Between the lid and body of an outdoor drone, a seal must keep rain and spray to IP45 out of the electronics bay. The joint is an octagon of 133 × 273 mm, with corners cut by 32.1 × 27.2 mm at one end and 26.0 × 17.3 mm at the other, and all eight bends rounded to a radius of 6.55 mm; the lid has a groove 1.2 mm wide and 0.9 mm deep, starting 0.7 mm inside the outer edge, and the body offers a flat rim 1.7 mm wide from that edge. Closed, the groove's root stands 1.3 mm above the rim, only eight small screws in plastic pull the joint shut, the lid is opened for service, and 20,000 seals are needed a year.

Eight small screws must close about 750 mm of seal, so it has to yield easily. I mould a silicone ring to the octagon's shape, which leaves no joint to leak and no corner to stretch.

The back is 1.3 mm wide for a 1.2 mm groove. That light press keeps the ring in the lid when it is lifted off. Below the back both sides taper to a lip 0.3 mm wide, which needs far less force than a full-width strip and lands on the 1.7 mm rim, 0.25 mm from its inner edge.

The ring is 1.65 mm high in a space of 1.3 mm, so it is squeezed by 0.35 mm, about a fifth. This takes up some waviness in both mouldings. The taper also leaves room in the groove for the rubber to spread.

The model, in FreeCAD:

```python
"""Gasket. Its back lies at z = 0, the root of the lid's groove, and its lip points to -z.

The plan is that of the body (the hull) at its foot, 138 mm below the rim; up to there each wall leans in by 1.45 mm.
"""

import math
import FreeCAD as App
import Part
from FreeCAD import Vector

HULL_HALF, NOSE_Y, TAIL_Y, PLAN_RADIUS = 68, -149, 127, 8
HALF_PLAN = [(35, NOSE_Y), (HULL_HALF, -121), (HULL_HALF, 109), (41, TAIL_Y)]
HULL_DRAFT = 0.6
HULL_TOP = 138
GASKET_HIGH = 1.65
GROOVE_OUT = 0.7
GROOVE_IN = 1.9


def slope(degrees):
    return math.tan(math.radians(degrees))


def both_sides(half):
    return [*half, *((-x, y) for x, y in reversed(half))]


def outline(corners, radius, inset, z):
    """A wire at height z: a convex, counter-clockwise polygon with rounded corners, moved in by inset."""
    points = [Vector(x, y, z) for x, y in corners]
    turns = []
    for i, p in enumerate(points):
        a = (p - points[i - 1]).normalize()
        b = (points[(i + 1) % len(points)] - p).normalize()
        na, nb = Vector(-a.y, a.x, 0), Vector(-b.y, b.x, 0)
        mitre = (na + nb) * (1 / (1 + na.dot(nb)))
        centre = p + mitre * radius
        r = radius - inset
        turns.append([centre - na * r, centre - (na + nb).normalize() * r, centre - nb * r])
    edges = []
    for before, turn in zip(turns[-1:] + turns, turns):
        edges.append(Part.LineSegment(before[-1], turn[0]).toShape())
        edges.append(Part.Arc(*turn).toShape())
    return Part.Wire(edges)


def tiers(corners, radius, levels):
    """One outline lofted through levels of (height, inset)."""
    return Part.makeLoft([outline(corners, radius, inset, z) for z, inset in levels], True, True)


def lean(z):
    """How far the hull's wall has leant in at that height."""
    return z * slope(HULL_DRAFT)


PLAN = both_sides(HALF_PLAN)

edge, taper = lean(HULL_TOP), 0.45
gasket = tiers(PLAN, PLAN_RADIUS, [(0, edge + GROOVE_OUT - 0.05), (-0.2, edge + GROOVE_OUT - 0.05), (-GASKET_HIGH, edge + GROOVE_OUT + taper)])
gasket = gasket.cut(tiers(PLAN, PLAN_RADIUS, [(0, edge + GROOVE_IN + 0.05), (-0.2, edge + GROOVE_IN + 0.05), (-GASKET_HIGH, edge + GROOVE_IN - taper)]))

result = gasket
Part.show(result)
```
